- Carries drive from the differential to the reduction gear at the left rear wheel of a 1/10 crawler.
- All distances run outward from the differential's centre, where a 2 mm pin crosses the axis.
- Differential side gear: bore 5.1 mm with two flats 4.1 mm apart, ending at 10.8 mm.
- Bearing 5 x 11 x 4 from 75.2 to 79.2 mm.
- Pinion, 6 mm wide, from 79.55 mm: bore 4.1 mm with flats 3.1 mm apart.
- Bearing 3 x 10 x 4 from 85.8 to 89.8 mm.
- The shaft goes in from the wheel end.
- Torque: up to 2.4 N m when this wheel jams. Greased. 6,000 a year.

Three bores of 5, 4 and 3 mm, each smaller toward the wheel, give the shaft its steps. They run to 79.4, 85.8 and 89.8 mm. The inner end starts at 1.15 mm, 0.15 mm clear of the cross pin.

Torque passes by pairs of flats: 4 mm apart up to 11.8 mm for the side gear, and 3 mm apart under the pinion. The second pair is the weak place. Taken as a 3 mm round it sees 16 x 2400 / (π x 3³) = 450 MPa. 42CrMo4 stands about 520 MPa in shear when quenched and tempered, so mild steel is out and the shaft is hardened. The 3 mm journal lies beyond the pinion and carries no torque.

The ends are turned and the flats milled while the steel is soft; grinding after hardening brings the journals to size.

CAD program (FreeCAD, mm):

```python
"""Left rear half shaft."""

import FreeCAD as App
import Part
from FreeCAD import Vector

LEFT = -1
SHAFT_D = 5
FLAT = 2
DIFF_Y = -10
SIDE_HUB_END = 10.8
KINGPIN_Y = 73
PIN_D = 2
PORTAL_FLOOR = 16.4
PORTAL_FACE = 22.7
PINION_FLAT = 1.5
CHAMFER = 0.3


def rod(d, start, end):
    return Part.makeCylinder(d / 2, end - start, Vector(0, 0, start))


def chamfered(piece, z):
    """The piece with its round edge at height z chamfered."""
    return piece.makeChamfer(CHAMFER, [e for e in piece.Edges if abs(e.CenterOfMass.z - z) < 1e-3])


def two_flats(piece, start, end, flat=FLAT):
    for x in (flat, -6):
        piece = piece.cut(Part.makeBox(6 - flat, 12, end - start, Vector(x, -6, start)))
    return piece


SHAFT_TIP = PIN_D / 2 + 0.15
PORTAL_SHAFT = ((SHAFT_D, PORTAL_FLOOR), (4, PORTAL_FACE + 0.1), (3, PORTAL_FACE + 4.1))


def half_shaft(side):
    """From the middle of the differential outward."""
    kingpin = KINGPIN_Y - side * DIFF_Y
    (inner_d, floor), (pinion_d, face), (end_d, end) = [(d, kingpin + z) for d, z in PORTAL_SHAFT]

    inner = chamfered(rod(inner_d, SHAFT_TIP, floor), SHAFT_TIP)
    inner = two_flats(inner, 0, SIDE_HUB_END + 1)

    pinion_seat = two_flats(rod(pinion_d, floor, face), floor - 1, face + 1, PINION_FLAT)

    outer_end = chamfered(rod(end_d, face, end), end)

    return inner.fuse(pinion_seat).fuse(outer_end)


result = half_shaft(LEFT)
Part.show(result)
```
